The thin floor of a gear cup is screwed to an output ring. This part lies inside the cup, spreads the screw load and keeps cup and output ring on one axis without play. Depths run from the cup floor's inner face toward the output, in mm.

- Cup: Ø52 boss, depth 0 to 3, Ø26 H6 bore with a 0.5 mm chamfer at depth 0. Outside the boss the floor is thin and flexes as the gear runs.
- Output ring: starts at depth 3, Ø26 H6 bore. A customer's spigot fills that bore from depth 13.5 on.
- Eight M8 screws on a 40 circle, heads 8 high, about 22 kN each. They stand 25° to each side of four 5 mm pins on a 35 circle.
- The pins reach depth −3 and must be kept from working out.
- A turning hub ends at depth −13.5.
- Runs in grease. Quantity: 3,000 a year.

C45 turned from bar is enough, since the ring mainly sees compression under the screw heads. Only the spigot is ground.

The spigot is Ø26.015, tight in both H6 bores, so it centres cup and output ring without play. It is 9 mm long: 3 mm through the cup and 6 mm into the output ring, well short of the customer's spigot.

The disc is 4 mm thick. The pins therefore end 1 mm below the screw heads, which overlap them and keep them in. The heads stop 1.5 mm before the turning hub. Pin holes are Ø5.2, so the pins don't fight the spigot over position.

The rim matches the Ø52 boss, and its edge is rounded by 1 mm where the floor bends away. That leaves only 1.8 mm outside the 8.4 mm screw holes, and 1.2 mm at their chamfers. I accept this, because a wider disc would press on the flexing floor.

The fillet under an M8 head can reach Ø9.2 and would ride on the edge of a plain Ø8.4 hole, so the screw holes have a 0.6 mm chamfer on the head side. It opens them to Ø9.6, which clears the fillet even where a screw stands 0.2 mm off centre, against the wall of its hole.

The part in build123d (millimetres):

```python
"""Clamp ring. The cup floor's inner face, depth 0 in the brief, lies at Z = 33.5; +Z points to the output."""

import math
from build123d import *

EDGE = 0.5  # chamfer on outer edges and lead-ins
FINE_EDGE = 0.3
PILOT_R = 0.4  # blend at the foot of a pilot; the mating chamfer clears it
DRILL_POINT = 140
CUP_FLOOR = 33.5  # inner face of the diaphragm
BOSS_D = 52
BOSS_T = 3
BOSS_END = CUP_FLOOR + BOSS_T
CENTRE_BORE = 26  # H6, in the cup and the output ring
CUP_SCREWS = 8
CUP_PCD = 40
CUP_SCREW_SPREAD = 25  # to each side of a dowel, which leaves 1.7 of metal between their holes, and 1.1 at the chamfers
CUP_HOLE_D = 8.4  # ISO 273 fine, for M8
CUP_HOLE_SINK = 0.6  # chamfer on the head side; clears the fillet under the head, up to 9.2 across
CUP_DOWELS = CUP_SCREWS // 2
CUP_DOWEL_PCD = 35
DOWEL_CLEAR_D = 5.2  # drilled, in the clamp ring
CLAMP_T = 4
CLAMP_FRONT = CUP_FLOOR - CLAMP_T
CLAMP_EDGE_R = 1  # where the diaphragm bends away from it
CLAMP_FIT = 0.015  # n5; the spigot is tight in the cup and in the output ring, and centres them without play
CLAMP_BORE = 20
CLAMP_END = BOSS_END + 6


def polar(radius, angle):
    return radius * math.cos(math.radians(angle)), radius * math.sin(math.radians(angle))


def circle_angles(count, start=0):
    return [start + 360 * i / count for i in range(count)]


def corners(sketch, *points):
    """The vertices of a section that lie at the given (radius, z) points."""
    return [v for v in sketch.vertices() if any(math.dist((v.X, v.Y), p) < 1e-4 for p in points)]


def drill_circle(z, toward, pcd, angles, d, depth, sink=0.0, far_sink=0.0, tap_drill=None):
    """Holes on a circle, from the face at z toward +Z (1) or -Z (-1).
    sink, far_sink: chamfers at the mouth and at a through hole's far end. tap_drill: (diameter, depth) under a blind thread."""
    section = [(0, 0), (d / 2 + sink, 0), (d / 2, sink)] if sink else [(0, 0), (d / 2, 0)]
    section += [(d / 2, depth - far_sink), (d / 2 + far_sink, depth)] if far_sink else [(d / 2, depth)]
    if tap_drill:
        drill_r, drill_depth = tap_drill[0] / 2, tap_drill[1]
        section += [(drill_r, depth), (drill_r, drill_depth), (0, drill_depth + drill_r / math.tan(math.radians(DRILL_POINT / 2)))]
    else:
        section += [(0, depth)]
    with BuildPart(mode=Mode.PRIVATE) as hole:
        with BuildSketch(Plane.XZ):
            Polygon(*[(r, z + toward * h) for r, h in section][::toward], align=None)
        revolve(axis=Axis.Z)
    with Locations(*[polar(pcd / 2, a) for a in angles]):
        add(hole.part, mode=Mode.SUBTRACT)


CUP_DOWEL_ANGLES = circle_angles(CUP_DOWELS)
CUP_SCREW_ANGLES = [a + side * CUP_SCREW_SPREAD for a in CUP_DOWEL_ANGLES for side in (-1, 1)]

rim, spigot, bore = BOSS_D / 2, (CENTRE_BORE + CLAMP_FIT) / 2, CLAMP_BORE / 2
with BuildPart() as clamp:
    with BuildSketch(Plane.XZ) as section:
        Polygon((bore, CLAMP_FRONT), (rim, CLAMP_FRONT), (rim, CUP_FLOOR), (spigot, CUP_FLOOR), (spigot, CLAMP_END), (bore, CLAMP_END), align=None)
        fillet(corners(section, (rim, CUP_FLOOR)), CLAMP_EDGE_R)
        fillet(corners(section, (spigot, CUP_FLOOR)), PILOT_R)
        chamfer(corners(section, (spigot, CLAMP_END), (bore, CLAMP_END)), EDGE)
        chamfer(corners(section, (bore, CLAMP_FRONT)), FINE_EDGE)
    revolve(axis=Axis.Z)
    drill_circle(CLAMP_FRONT, 1, CUP_PCD, CUP_SCREW_ANGLES, CUP_HOLE_D, CLAMP_T, CUP_HOLE_SINK)
    drill_circle(CLAMP_FRONT, 1, CUP_DOWEL_PCD, CUP_DOWEL_ANGLES, DOWEL_CLEAR_D, CLAMP_T)

result = clamp.part
```
